- Needed: 2,000 a year. The part closes the rear of a gripper's air cylinder and carries the gripper on a robot wrist.
- Datum: cylinder axis at the joint face; seen from the cylinder, x right, z up; mm.
- Wrist, behind: M5 screws at (-17, 7.5) and (17, -7.5); key along x at z 0, 6 wide, 2.5 high.
- Cylinder body, ahead: 25 square, bore 16, tapped M3 at x ±9, z ±8.5. Screws are M3 x 12 socket heads and need 8 of thread. A 2 mm dowel stands out 2.5 at (-10, 4).
- Piston: rests 4.5 ahead of the joint, with a rear hub 7 across and 2 long. Air must get behind it there. Until the flange is on, its return spring holds it 6.2 further back.
- O-ring 13 x 1.5 seals the bore.
- Air: M5 fitting, 8 across, from below.
- Loads: 0.7 MPa in the bore; 40 N along z, 96 ahead of the joint.
- Room: 60 wide, 35 high, 10 behind the joint.

The wrist screws lie outside the 25 mm body, so the flange is a bar 54 x 25 x 9, milled from flat 6061-T6 and anodised. Nine millimetres gives the M5 screws full thread and a seat for the 8 mm fitting.

A spigot 15.92 across and 4.5 long centres the flange in the bore and is the piston's rear stop. Its O-ring groove, 13.6 across, leaves 1.2 for a 1.5 cord: 20% squeeze. A pocket 11 across and 2.5 deep takes the piston's hub and lets air behind it.

The port enters from below and meets a 2.5 drilling through the spigot, short of the key groove, which is 6 wide and 3 deep.

Counterbores 5 deep sink the screw heads below the wrist face and give 8 of thread in the body. The pull of 40 x 96 = 3,840 N mm, taken by the two far screws 21 from the edge, loads each with about 90 N; the air adds 35 N. The dowel's hole is 0.05 over size, so it clocks the flange without fighting the spigot.

The part in CadQuery (millimetres):

```python
"""Flange."""

import math
import cadquery as cq

EDGE_BREAK = 0.3
DRILL_POINT = 140
BODY_SIDE = 25
BORE_D = 16  # H8
PORT_TAP = (5, 0.8, 6, 8.2)  # M5 x 0.8 air port in the flange's underside, for a miniature fitting 8 across
FLANGE_LENGTH = 54
FLANGE_THICK = 9
FLANGE_CHAMFER = 0.4
KEY_WIDTH = 6  # groove for the wrist's 6 mm key
KEY_DEPTH = 3
MOUNT_D = 5  # two M5 x 0.8 holes on a diagonal, for the wrist's screws
MOUNT_X = 17
MOUNT_Z = 7.5
SPIGOT_D = BORE_D - 0.08  # the two anodic coats take 0.04 of this
SPIGOT_LENGTH = 4.5
O_RING_GROOVE_D = 13.6  # for an O-ring 13 x 1.5, squeezed by 20%
O_RING_GROOVE_WIDTH = 2
O_RING_LAND = 1.6  # between the flange's face and the groove
AIR_POCKET_D = 11  # takes the piston's hub, and lets the air behind the piston when it is home
AIR_POCKET_DEPTH = 2.5
SCREW_X = 9
SCREW_Z = 8.5
SCREW_HOLE_D = 3.4
COUNTERBORE_D = 6
COUNTERBORE_DEPTH = 5  # the screws catch before the flange loads the return spring
PORT_Y = FLANGE_THICK / 2
AIRWAY_D = 2.5
AIRWAY_Z = -4.2
DOWEL_D = 2
DOWEL_OUT = 2.5
DOWEL_X = -10
DOWEL_Z = 4
DOWEL_SLIP_D = DOWEL_D + 0.05
DOWEL_ROOM = 1  # beyond the dowel's end
SCREWS = [(sx * SCREW_X, sz * SCREW_Z) for sx, sz in ((1, 1), (-1, 1), (-1, -1), (1, -1))]
MOUNTS = [(-MOUNT_X, MOUNT_Z), (MOUNT_X, -MOUNT_Z)]


def drilled(mouth, way, d, depth):
    """A blind hole with its drill point, from its mouth along the given way."""
    point = d / 2 / math.tan(math.radians(DRILL_POINT / 2))
    mouth, way = cq.Vector(mouth), cq.Vector(way)
    tip = cq.Solid.makeCone(d / 2, 0, point, mouth + way * depth, way)
    return cq.Workplane(obj=cq.Solid.makeCylinder(d / 2, depth, mouth, way)).union(cq.Workplane(obj=tip))


def tapped(mouth, way, d, pitch, thread_depth, drill_depth):
    """A blind tapped hole, from its mouth along the given way."""
    thread = cq.Solid.makeCylinder(d / 2, thread_depth, cq.Vector(mouth), cq.Vector(way))
    return drilled(mouth, way, d - pitch, drill_depth).union(cq.Workplane(obj=thread))


def lead_in(mouth, way, d, length=EDGE_BREAK, angle=45):
    """A chamfer in the mouth of a hole."""
    wide = d / 2 + length * math.tan(math.radians(angle))
    return cq.Workplane(obj=cq.Solid.makeCone(wide, d / 2, length, cq.Vector(mouth), cq.Vector(way)))


rear = cq.Plane(origin=(0, FLANGE_THICK, 0), xDir=(1, 0, 0), normal=(0, -1, 0))
flange = (
    cq.Workplane(rear)
    .rect(FLANGE_LENGTH, BODY_SIDE)
    .extrude(FLANGE_THICK)
    .edges("|Y")
    .chamfer(FLANGE_CHAMFER)
    .cut(cq.Workplane(rear).pushPoints(MOUNTS).circle(MOUNT_D / 2).extrude(FLANGE_THICK))
    .cut(cq.Workplane(rear).pushPoints(SCREWS).circle(SCREW_HOLE_D / 2).extrude(FLANGE_THICK))
)

# the spigot centres it in the bore and is the piston's rear stop
flange = (
    flange.union(cq.Workplane("XZ").circle(SPIGOT_D / 2).extrude(SPIGOT_LENGTH))
    .faces("<Y")
    .edges()
    .chamfer(EDGE_BREAK)
)
o_ring_groove = (
    cq.Workplane("XY")
    .moveTo(O_RING_GROOVE_D / 2, -O_RING_LAND - O_RING_GROOVE_WIDTH)
    .rect(SPIGOT_D, O_RING_GROOVE_WIDTH, centered=False)
    .revolve(360, (0, 0, 0), (0, 1, 0))
)
flange = flange.cut(o_ring_groove)

dowel = (DOWEL_X, 0, DOWEL_Z)
flange = flange.cut(drilled(dowel, (0, 1, 0), DOWEL_SLIP_D, DOWEL_OUT + DOWEL_ROOM))
flange = flange.cut(lead_in(dowel, (0, 1, 0), DOWEL_SLIP_D))

flange = flange.cut(cq.Workplane(rear).rect(FLANGE_LENGTH, KEY_WIDTH).extrude(KEY_DEPTH))
flange = flange.cut(cq.Workplane(rear).pushPoints(SCREWS).circle(COUNTERBORE_D / 2).extrude(COUNTERBORE_DEPTH))

flange = flange.cut(tapped((0, PORT_Y, -BODY_SIDE / 2), (0, 0, 1), *PORT_TAP))

flange = flange.cut(
    cq.Workplane("XZ", origin=(0, -SPIGOT_LENGTH, 0)).circle(AIR_POCKET_D / 2).extrude(-AIR_POCKET_DEPTH)
)
flange = flange.cut(drilled((0, -SPIGOT_LENGTH, AIRWAY_Z), (0, 1, 0), AIRWAY_D, SPIGOT_LENGTH + PORT_Y))

result = flange
```
